- Supports a soft track between its two wheels, on a pool cleaner, and holds the side cover.
- Datum: the front axle, on the line to the rear axle 350 mm behind, and the flat frame face on which the guide stands.
- Track: soft polyurethane, with inner teeth from 8 to 35.5 mm above the face. Their tips lie 55 mm from the line at 110 mm behind the axle and 43 mm at 260 mm, above and below.
- Fixing holes in the frame: 140 and 232 mm behind the axle.
- Cover: two pegs, 4.2 mm, at 163 and 210 mm. Two spring tabs, with inner faces at 109.5 and 260.5 mm, have windows of 10.2 x 2.7 mm centred 36.7 mm above the face. It must come off without tools beyond a screwdriver.
- Load: 100 N from the track at 13 m/min, wet and sandy.
- Two per robot, 40,000 a year.

The track rubs here whenever the floor bulges, so the guide is acetal, which slides well when wet and doesn't swell. Rollers would run easier, but each would need an axle and would collect sand.

I mould it as a tray, open outward, 150 mm long and 38 mm high with 2.5 mm walls. Its long walls are the skids. They converge with the track and stay about 1 mm short of the tooth tips, so they carry only when the track is pushed in. The 38 mm height covers the full width of the teeth. Corners of 12 mm radius let each tooth run on without a knock.

The tray's floor takes the two screws. Two hollow posts receive the cover's pegs.

At each end a lip 10 mm wide stands out by 1.1 mm and catches about 0.6 mm of the cover's tab. It slopes on both sides, so the cover snaps on and can be prised off again.

The model, in build123d:

```python
"""Track guide. Its skids carry the track between the wheels, and its lips take the cover's clips; they slope both ways, so that the cover can be prised off"""

from math import radians, sin, tan
from build123d import *

WALL = 2.5
DRAFT = 0.7
LEAN = tan(radians(DRAFT))
FINE = 0.01  # draft of the bores for the pegs
SMALL = 2.9
MEDIUM = 3.5
LARGE = 4.2
CLEAR = {SMALL: 3.3, MEDIUM: 3.9, LARGE: 4.6}
FRONT_R = 75
TREAD, BELT, COG = 3.5, 3.2, 4.5  # heights of tread rib, band and inner tooth
SLOPE = radians(4.58)  # of the line between the axles
GUIDE_FROM, GUIDE_TO, GUIDE_H, GUIDE_SCREWS, GUIDE_PEGS = 110, 260, 38, (140, 232), (163, 210)  # along the axle line
LIP_W = 10
LIP_T = 2.5
LIP_OUT = 1.1


def peg(d, z0, z1, at=(0, 0), lean=LEAN):
    """A round boss or core pin: d across at z0, drafted toward z1."""
    plane = Plane((*at, z0), x_dir=(1, 0, 0), z_dir=(0, 0, 1 if z1 > z0 else -1))
    h = abs(z1 - z0)
    return Solid.make_cone(d / 2, d / 2 - lean * h, h, plane) if lean else Solid.make_cylinder(d / 2, h, plane)


def rod(d, z0, z1, at=(0, 0)):
    return peg(d, z0, z1, at, 0)


def post(d, z0, z1, at=(0, 0)):
    """A boss that is d across at its tip z0 and grows toward its root z1."""
    return peg(d, z0, z1, at, -LEAN)


def guide_half(u):
    return FRONT_R - TREAD - BELT - COG - 0.6 - u * sin(SLOPE)


def guide_tray(inset, z):
    sections = []
    for h, k in ((z, inset + LEAN * (GUIDE_H - z)), (GUIDE_H + inset, inset - LEAN * inset)):
        half = lambda u: guide_half(u) - k
        with BuildSketch(Plane.XY.offset(h)) as sketch:
            Polygon((GUIDE_FROM + k, -half(GUIDE_FROM)), (GUIDE_TO - k, -half(GUIDE_TO)), (GUIDE_TO - k, half(GUIDE_TO)), (GUIDE_FROM + k, half(GUIDE_FROM)), align=None)
            fillet(sketch.vertices(), 12 - k)
        sections.append(sketch.sketch.face().outer_wire())
    return Solid.make_loft(sections, True)


with BuildPart() as part:
    add(guide_tray(0, 0))
    for u, s in ((GUIDE_FROM, -1), (GUIDE_TO, 1)):
        with BuildSketch(Plane.XZ):
            Polygon(*[(u + s * out, GUIDE_H - LIP_T + up) for out, up in ((-1, -0.4), (-0.1, -0.4), (LIP_OUT, 0.6), (LIP_OUT, 0.9), (0.1, LIP_T), (-1, LIP_T))], align=None)
        extrude(amount=LIP_W / 2, both=True)
    add(guide_tray(WALL, WALL), mode=Mode.SUBTRACT)
    add([post(8.2, GUIDE_H, 1, (u, 0)) for u in GUIDE_PEGS])
    add([peg(4.3, GUIDE_H, WALL + 1, (u, 0), FINE) for u in GUIDE_PEGS] + [rod(CLEAR[LARGE], -1, 4, (u, 0)) for u in GUIDE_SCREWS], mode=Mode.SUBTRACT)

result = part.part
```
